The deck joins the two sliding blocks of a router's carriage. Datum: its underside, on the vertical lift screw's axis; x right, y rear, in mm.

The sliders have ledges at z 0, from y −34.5 to −19 and from 20 to 48.5, with pilots for 3.5 screws at x ±19, y −26.5 and 29. At assembly they are pushed slightly apart to take up play, then fixed. Their tops are at z 12.7, and a flat gusset foot lies across deck and sliders there.

The lift screw's 15.875 ball bearing stands on the deck. A lock nut, 12.8 over its corners, turns 5.5 deep below it. A drive nut underneath and a bearing block on top share M4 screws at y ±13. A switch's striking screw, 2.9 x 9.5, enters the left edge at y 29.5, z 6.35. The carriage is 72 wide.

The lift screw can press down with 310 N. One a year.

The gusset's foot must lie flat over deck and sliders, so the deck is as thick as the ledges are deep: 12.7 mm, a stock HDPE board. It is routed flat, with only the striker's hole drilled from the edge.

The outline is 72 x 82 mm, from y −34 to 48. This leaves 0.5 mm to each slider's shoulder, and the 3.8 mm screw holes leave 0.15 mm all round a 3.5 mm screw. The sliders can therefore be spread on their rods before the screws are tightened.

In the middle a 13.5 mm hole clears the lock nut and leaves a 55 mm² ring under the bearing. A 310 N stall presses there with 5.7 MPa. The deck spans 39 mm between the ledges, so it bends with 310 x 39 / 4 = 3.0 N m. Beside the hole 58.5 mm of width is left, which gives 1.9 MPa.

The part in FreeCAD (millimetres):

```python
"""Deck. Joins the sliders; origin on its underside, on the lift screw's axis."""

import FreeCAD as App
import Part
from FreeCAD import Vector

LEFT = Vector(-1, 0, 0)
UP = Vector(0, 0, 1)
SIDES = (-1, 1)
PLATE = 12.7
M4 = 4
ST29, ST35 = 2.9, 3.5  # thread-forming screws
CLEAR = {ST35: 3.8, M4: 4.5}
PILOT = {ST29: 2.2}
TIP_ROOM = 1.5
SHEET_SCREW_L = 9.5
NUT_ROOM_D = 13.5  # clears a lock nut and leaves a shoulder for the outer ring
ROD_Z = 117
SHAFT_Y = 96
CARRIAGE_X, CARRIAGE_W = -180, 72
DECK_Y = (62, 144)
DECK_SCREW_X = 19
DECK_SCREWS_Y = (69.5, 125)
NUT_BLOCK_SCREW = 13
STRIKER_OFFSET = 5.5
Y_SWITCH_Y = 131


def holes(out, points, d, depth):
    """Holes into the face that looks along out."""
    return [Part.makeCylinder(d / 2, depth, point, -out) for point in points]


def pilot_holes(out, points, d, reach):
    """Holes for thread-forming screws that enter by reach."""
    return holes(out, points, PILOT[d], reach + TIP_ROOM)


Y_STRIKER = Vector(CARRIAGE_X - CARRIAGE_W / 2, Y_SWITCH_Y - STRIKER_OFFSET, ROD_Z + PLATE / 2)

deck = Part.makeBox(CARRIAGE_W, DECK_Y[1] - DECK_Y[0], PLATE, Vector(-CARRIAGE_W / 2, DECK_Y[0] - SHAFT_Y, 0))
cuts = holes(UP, [Vector(side * DECK_SCREW_X, y - SHAFT_Y, PLATE) for y in DECK_SCREWS_Y for side in SIDES], CLEAR[ST35], PLATE)
cuts += holes(UP, [Vector(0, 0, PLATE)], NUT_ROOM_D, PLATE)
cuts += holes(UP, [Vector(0, side * NUT_BLOCK_SCREW, PLATE) for side in SIDES], CLEAR[M4], PLATE)
cuts += pilot_holes(LEFT, [Y_STRIKER - Vector(CARRIAGE_X, SHAFT_Y, ROD_Z)], ST29, SHEET_SCREW_L)

result = deck.cut(cuts)
Part.show(result)
```
